The door of a robot's electronics cabinet is a shallow steel pan, 475 × 311 mm outside, whose 1.5 mm edges point at the cabinet and stop 4 mm short of each corner. Something must close the pan's edge and press a soft foam seal evenly all round; the seal is 8 mm wide, runs 5 mm in from the outer edge, and is squeezed from 7 to 5 mm. The lock's nut reaches to within 34 mm of one side edge, the cabinet is used indoors, and 40 doors are made a year.

The pan's edges are only 1.5 mm thick, so they would miss a seal that starts 5 mm in, and they are open at the corners. A flat frame welded onto the edges gives the seal one unbroken face. It covers the open corners only on the cabinet's side, though: with the frame alone, each would keep a slot about 3.5 mm wide and 11 mm long in the pan's outside, which would let air and dust in round the seal. So the pan's designer is asked for a piece of 4 mm square steel bar, 12.5 mm long, in each corner of the pan. It is welded in along its whole length before the frame goes on, then ground flush, with its outer edge rounded to 4 mm like the frame's corners.

The frame is laser-cut from 1.5 mm DC01, the same thickness as the pan's edges, which suits the weld. No bending is needed, so it comes to the weld as flat as the sheet. The weld's heat can warp it, so it is clamped flat and welded in short, spaced runs. Between the runs the joint is still open to air and dust, so it is closed with paintable seam sealant before coating. It measures 475 × 311 mm outside, level with the door.

It is 16 mm wide. The seal's inner edge lies 13 mm in, so 3 mm are left over for a door that hangs slightly off. The lock's nut, 34 mm from the edge, stays well clear. Corners are rounded to 4 mm inside and out. Its edges are broken by hand before welding and coating.

The model, in CadQuery, is of the frame alone; the corner bars belong to the pan:

```python
"""Door rim. Welded on the door's edges; it presses the seal with its face."""

import cadquery as cq

BOX_W, BOX_H, BOX_T = 475, 311, 1.5
RIM_W, RIM_RELIEF = 16, 4  # mitred return flanges round a cabinet's opening, and a flat frame on its door

# Clamped flat and welded in short, spaced runs, with seam sealant between them before coating
opening = (
    cq.Workplane("XY")
    .rect(BOX_W - 2 * RIM_W, BOX_H - 2 * RIM_W)
    .extrude(BOX_T)
    .edges("|Z")
    .fillet(RIM_RELIEF)
)
frame = (
    cq.Workplane("XY")
    .rect(BOX_W, BOX_H)
    .extrude(BOX_T)
    .edges("|Z")
    .fillet(RIM_RELIEF)
    .cut(opening)
)

result = frame
```
